Bolted under a robot's turret, this part strikes a swinging lever on the base and so ends the turret's rotation; 300 are made a year. Taking the turret's flat underside as zero height and its axis as centre, the turret's metal ends at radius 295 mm, the lever occupies heights -41.6 to -67 mm and reaches in to radius 275, the reducer below fills everything inside radius 220, the base's top lies at -75, and a fixed bridge begins 345 mm from the axis. The drive can push with 7,840 N m, or 24 kN sideways at the lever, and at exactly half a turn the deflected lever's face, slanted at 37° to the dog's centre line, lies 21 mm from that line at radius 332, and nearer further out, so the dog must be narrower than that.

The screws take up the room under the turret's rim, so the part is a plate there, with a nose beyond the rim that meets the lever. I mill it in one piece from C45, which avoids a weld where the blow lands.

The nose is 32 mm wide, which leaves 5 mm to the lever at half a turn. It is 35 mm deep radially and reaches down to -72 mm, below the lever. The lever's slant also pushes it inward, with 24 kN × tan 37° = 18 kN. At its root, 24 kN × 22 mm bends it sideways to about 88 MPa and 18 kN × 22 mm bends it inward to about 61 MPa; together that is about 150 MPa at one corner, half of C45's yield.

The plate is 100 x 106 x 32 mm. Two 16 mm dowels, 80 mm apart, take the side force; with the inward push and the twist from the overhang the worse one carries about 27 kN, or 134 MPa in shear. Four M12 screws hold the plate up against tilting, their heads sunk 13 mm from below. All six holes lie inside radius 295, where there is turret above them.

CAD program (CadQuery, mm):

```python
"""Stop dog."""

import cadquery as cq

CLEAR = {3: 3.4, 4: 4.5, 5: 5.5, 6: 6.6, 8: 9, 10: 11, 12: 13.5, 16: 17.5, 20: 22}
COUNTERBORE = {5: 10, 6: 11, 8: 15, 10: 18, 12: 20, 16: 26}
DOG_X, DOG_HALF, DOG_PLATE = (232, 297, 332), (53, 16), (32, 72)
DOG_SCREWS, DOG_DOWELS = [(x, s * y) for x, y in ((245, 38), (276, 14)) for s in (-1, 1)], [(270, -40), (270, 40)]

plate = (
    cq.Workplane("XY", origin=(DOG_X[0], 0, -DOG_PLATE[0]))
    .box(DOG_X[2] - DOG_X[0], 2 * DOG_HALF[0], DOG_PLATE[0], centered=(False, True, False))
    .faces("<Z")
    .workplane(origin=(0, 0, -DOG_PLATE[0]))
    .pushPoints(DOG_SCREWS)
    .cboreHole(CLEAR[12], COUNTERBORE[12], 13)
    .pushPoints(DOG_DOWELS)
    .hole(16)
)

nose = cq.Workplane("XY", origin=(DOG_X[1], 0, -DOG_PLATE[1])).box(
    DOG_X[2] - DOG_X[1], 2 * DOG_HALF[1], DOG_PLATE[1], centered=(False, True, False)
)

dog = plate.union(nose)

result = dog
```
